We need the lower half of the handle on a window cleaning robot. Fingers hook behind it, and warm exhaust air passes up through it.

Heights are from the shell's flat top. A round collar there, 43 mm outside and 2.5 mm high, marks the centre and carries the air. The fan motor, 36 mm across, stands up through it to 14.5 mm. Four 2.9 mm thread-forming screws come up from inside the shell on a 60 x 28 mm rectangle and reach 7.5 mm above the top.

At 16 mm height the neck meets an oval cap, 132 x 100 mm, which is joined to it for good. The cap has a hanging tongue, 1 mm thick, whose outer face is an oval of 123 x 91.8 mm and whose tip is 0.7 mm below the joint.

A user may pull against the full suction, 58 N. Hands will be wet. Build 60,000 a year.

The handle needs an undercut for fingers, yet the mould should open without slides. An oval that flares upward does both: 96 x 71 mm at the foot, 131 x 99 mm at the rim. The rim overhangs the foot by about 14 mm on each long side. The shell slopes away under it, and a fingertip 14 mm thick gets about 9 mm behind the rim before it meets the flare. Both faces widen toward the parting line at the rim.

It is moulded in ABS with a 2 mm floor. A 43.3 mm hole drops over the collar, which centres the neck and leaves the air its way.

Four 6.3 mm bosses, 10 mm high with the floor, hold 2.3 mm pilot holes 8.5 mm deep, so the screws don't bottom. Shared evenly, the 58 N pull comes to about 15 N a screw. Pulled by one long side only, the neck tilts about the far edge of its foot, and each of the two near screws takes at most 58 x 85 / (2 x 49.5) = 50 N. Over nearly 5 mm of full thread that is about 1 MPa of shear, which ABS holds easily.

Inside the rim runs a step, 123.2 x 92 mm across and 0.8 mm deep, with a floor about 1.5 mm wide. The cap's tongue stands in it with 0.1 mm of play, which centres the two halves while they are welded.

CAD program (CadQuery, mm):

```python
"""Dome neck. Z is the height above the glass; the shell's flat top is at Z = 68."""

from math import radians, tan
import cadquery as cq

WALL = 2
DRAFT = 1
TOP = 68
COLLAR_D, DOME_SCREWS = 43, (60, 28)
PILOT = 2.3
BOSS_D = 6
DOME_RIM = 84
NECK_ROWS = [(TOP, 48, 35.5), (72, 49, 36.5), (76, 53, 39.5), (80, 59.5, 44.7), (DOME_RIM, 65.7, 49.7)]
NECK_ROOM = [(TOP + WALL, 46.3, 33.8), (73, 47.5, 35), (77, 51.6, 38.2), (81, 57.5, 42.8), (DOME_RIM, 60.7, 45.1)]
STEP_W = 0.9
STEP_H = 0.8


def turned(*corners):
    """A section (radius, height) revolved about Z."""
    return cq.Workplane("XZ").polyline(corners).close().revolve(360, (0, 0, 0), (0, 1, 0))


def peg(d, z0, z1, draft=DRAFT):
    """Diameter d at z0, narrowing toward z1 by the draft."""
    return turned((0, z0), (d / 2, z0), (d / 2 - abs(z1 - z0) * tan(radians(draft)), z1), (0, z1))


def oval_body(rows):
    ovals = [cq.Workplane("XY", origin=(0, 0, z)).ellipse(a, b).val() for z, a, b in rows]
    return cq.Workplane(obj=cq.Solid.makeLoft(ovals))


def oval_plate(row, z0, z1, grow):
    return cq.Workplane("XY", origin=(0, 0, z0)).ellipse(row[1] + grow, row[2] + grow).extrude(z1 - z0)


def pilot_hole(d, mouth, end):
    """A hole with a lead-in at its mouth; a deep one has draft, and its size halfway down."""
    lead, depth = 0.4 if end > mouth else -0.4, abs(end - mouth)
    taper = depth / 2 * tan(radians(0.6)) if depth > 7 else 0
    return turned((0, mouth), (d / 2 + 0.3, mouth), (d / 2 + taper, mouth + lead), (d / 2 - taper, end), (0, end))


def at_screws(tool):
    """The tool repeated at each of the dome's screws."""
    return cq.Workplane("XY").rarray(*DOME_SCREWS, 2, 2).eachpoint(lambda loc: tool.val().moved(loc))


neck = (
    oval_body(NECK_ROWS)
    .cut(oval_body(NECK_ROOM))
    .cut(oval_plate(NECK_ROOM[-1], DOME_RIM - STEP_H, DOME_RIM, STEP_W))  # step for the cap's tongue
    .union(at_screws(peg(BOSS_D + 0.3, TOP + 1, TOP + 10)))
    .cut(at_screws(pilot_hole(PILOT, TOP, TOP + 8.5)))
    .cut(pilot_hole(COLLAR_D + 0.3, TOP, TOP + WALL))
)

result = neck
```
